Near the floor of a machine table, two cross rails run left to right, one at the front and one near the middle. This member joins them at mid-length, so that the front of the frame can't creep away when a moving plate hits its shock absorbers.

- Gap between the rails' facing sides: 875 mm.
- Both rails are 50 mm square, with their centres at the same height.
- At each end an upright post stands on the rail. A 50 x 50 x 40 mm corner bracket links it to this member's top, with an M6 screw 25 mm from the member's end, on its centreline.
- The two shock absorbers give 2.7 kN. Three members share it at this level: 900 N each.
- The frame is squared during assembly, so the joints must allow small shifts.
- 40 a year.

I use 50 x 50 mm extruded 6063-T6 profile, sawn square to 875 mm. At 50 mm high its top lies level with the rails, so each corner bracket sits flat on the tie and against the post.

Each side has a groove with an 8.2 mm mouth. The bracket's M6 screw goes into a nut that slides in the top groove, so the part needs no drilling, and the joint can be shifted while the frame is squared.

The section is hollow, with a hub, spokes and 2.5 mm outer walls, and has about 840 mm² of metal. At 900 N that is roughly 1 MPa, so the brackets and their nuts set the size, not the stress. The ends stay plain, as nothing screws into them.

The model, in CadQuery:

```python
"""Front tie, drawn standing on one end: its length runs along z, and any of its four like sides can be the top."""

import cadquery as cq

PROFILE, GROOVE, GROOVE_LIP, GROOVE_ROOM, GROOVE_DEEP, PROFILE_WALL = 50, 8.2, 2.1, 16.5, 9, 2.5
HALF = PROFILE / 2
POST_Y = 975
TIE_Y = -PROFILE

bore = 10.3
length = POST_Y + TIE_Y - PROFILE

half = [(GROOVE / 2, -1), (GROOVE / 2, GROOVE_LIP), (GROOVE_ROOM / 2, GROOVE_LIP), (GROOVE_ROOM / 2, 4.6), (3.9, GROOVE_DEEP)]
groove = (
    cq.Workplane("XY")
    .polyline([(x, HALF - y) for x, y in half] + [(-x, HALF - y) for x, y in half[::-1]])
    .close()
    .extrude(length)
)

# four hollows round a hub and its spokes
edge = HALF - PROFILE_WALL
side = [(edge, 10.5), (19.5, 10.5), (13.5, 4.8), (13.5, 1.3), (8.5, 1.3), (7.6, 4.2)]
hollow = (
    cq.Workplane("XY")
    .polyline([*side[::-1], (edge, edge), *[(y, x) for x, y in side]])
    .close()
    .extrude(length)
)

bar = (
    cq.Workplane("XY")
    .rect(PROFILE, PROFILE)
    .extrude(length)
    .edges("|Z")
    .fillet(2)
    .faces(">Z")
    .workplane()
    .hole(bore)
)
for turn in (0, 90, 180, 270):
    bar = bar.cut(groove.rotate((0, 0, 0), (0, 0, 1), turn))
    bar = bar.cut(hollow.rotate((0, 0, 0), (0, 0, 1), turn))

result = bar
```
